Joins a manual tool changer to four posts on a robot's wrist.
- Datum: the wrist's axis and the changer's joint face.
- Changer side: ISO 9409-1-50-4-M6 without its locating pin, so four M6 on a 50 mm circle at 45°, and a spigot 31.5 mm across and 4 mm long. The changer's body is 100 mm across and lies flat on the face. Its screws reach 11 mm in.
- Wrist side: four posts, 12 mm across, end 12 mm below the datum on an 88 mm circle at 30°. An M6 screw runs down through each. A tube of 59.8 × 44 mm that shields the hoses is bonded between them.
- Load: any one of the robot's last three drives can put up to 112 N m of bending or 26 N m of twist through it.
- Splashing water, oil mist.
- Quantity: 3,000 a year.

Two bolt circles must share one disc. The changer covers 100 mm, and the post screws stand on 88 mm, so their heads end up beneath it. They are sunk 7 mm, which puts a 6 mm head 1 mm below the face. Of the 12 mm thickness, 5 mm remains under each head, right above its post.

Bending of 112 N m loads the worst changer screw with 112 / (2 × 0.025) = 2.2 kN. It has 11 mm of thread in aluminium, nearly twice its diameter, so no inserts are needed.

The outside is 108 mm, which leaves 4.5 mm of wall round the counterbores. The 31.5 mm bore centres the changer. It runs right through, so it is turned in one cut with the face, and square to it.

Aluminium 6061 saves weight at the end of the arm. The disc is turned, drilled and tapped.

The part in CadQuery (millimetres):

```python
"""Changer plate.

Z = 0 is the face of the robot's tool flange. The posts end at z = 86, and the datum face, on which the changer lies, is at z = 98.
At CHANGER_JOINT the changer's own two halves part.
"""

import cadquery as cq

CLEARANCE = 6.6
COUNTERBORE = 11
CHANGER_PLATE_Z = 86
CHANGER_Z = 98

plate = (
    cq.Workplane("XY", origin=(0, 0, CHANGER_PLATE_Z))
    .circle(108 / 2)
    .circle(31.5 / 2)
    .extrude(CHANGER_Z - CHANGER_PLATE_Z)
    .edges("%CIRCLE")
    .chamfer(0.8)
)

# Tie bolts
plate = (
    plate.faces(">Z")
    .workplane(origin=(0, 0, CHANGER_Z))
    .polarArray(88 / 2, 30, 360, 4)
    .cboreHole(CLEARANCE, COUNTERBORE, 7)
)

# Changer bolts, M6 tapped through: ISO 9409-1-50-4-M6
result = (
    plate.faces(">Z")
    .workplane(origin=(0, 0, CHANGER_Z))
    .polarArray(50 / 2, 45, 360, 4)
    .hole(6)
)
```
